To balance a vibratory feeder we slide a block of about 1.8 kg between its side plates, by at least 35 mm. The plates are 6 mm thick and 54 mm apart. Each has a level slot for M6 x 16 screws with 1.6 mm washers; screw centres can stand 10 to 68 mm from the plates' entry end.

Measured from the slot's centreline, the table is 56.5 mm below and the carrier 44.5 mm above. The carrier's webs start 78 mm from the entry end. Fully out, the block may project 20 mm past that end.

Trim weights, up to 1.3 kg and 30 or 40 mm thick in all, go on its entry face with one M6 x 50 screw and a 1.6 mm washer, on the slot's line.

Clamping alone holds the setting, at 10 kN a screw. The worst swing is 0.27 mm at 100 Hz: 3.1 kg x 106 m/s² = 330 N. Dry hall, 400 a year.

The block has to be heavy, slide far and stay put by friction. S235 at 50 x 54 x 85 mm weighs 1.8 kg. It is sawn from bar, milled to fit between the plates and blackened. The 85 mm height is centred on the slot and stays 2 mm under the carrier.

Two M6 threads a side, 20 mm apart, leave 38 mm of travel. They sit off centre, 8 mm from the exit face. Fully in, that face stands at 68 + 8 = 76 mm, just short of the webs at 78; with centred screws it would reach 83 and hit them. Four screws at 10 kN and a friction of 0.15 hold 6 kN against 330 N. They lie at half height, so the swing hardly tilts the block.

The trim screw enters 18.4 mm when only 30 mm of trim is fitted, and 8.4 mm with 40. Its thread is therefore 20 mm deep, and one screw serves both.

CAD program (OpenSCAD, mm):

```openscad
// Counterweight. The origin is the middle of the block, on the slots' line; x points to the exit, z up.

$fn = 96;

PITCH = [[4, 0.7], [5, 0.8], [6, 1]];
TAP_DRILL = [[4, 3.3], [5, 4.2], [6, 5]];
THREAD_DEPTH = 11;  // M6 threads in the sides
PLATE_SPAN = 54;  // between the side plates
COUNTER_L = 50;
COUNTER_H = 85;
COUNTER_HOLES = [-3, 17];
TRIM_DEPTH = 20;  // takes the screw with or without the trim plate

eps = 0.01;

// A place on a side face, with its z pointing away from the centre line.
module on_side(x, y, z) {
    translate([x, y, z])
        rotate([y > 0 ? -90 : 90, 0, 0])
            children();
}

function drill_depth(d, depth) = depth + 2 * lookup(d, PITCH);

module tapped_hole(d, depth) {
    drilled = drill_depth(d, depth);
    translate([0, 0, -drilled])
        cylinder(d = lookup(d, TAP_DRILL), h = drilled);
    translate([0, 0, -depth])
        cylinder(d = d, h = depth + eps);
}

difference() {
    cube([COUNTER_L, PLATE_SPAN, COUNTER_H], center = true);

    for (side = [-1, 1], x = COUNTER_HOLES)
        on_side(x, side * PLATE_SPAN / 2, 0)
            tapped_hole(6, THREAD_DEPTH);

    translate([-COUNTER_L / 2, 0, 0])
        rotate([0, -90, 0])
            tapped_hole(6, TRIM_DEPTH);
}
```
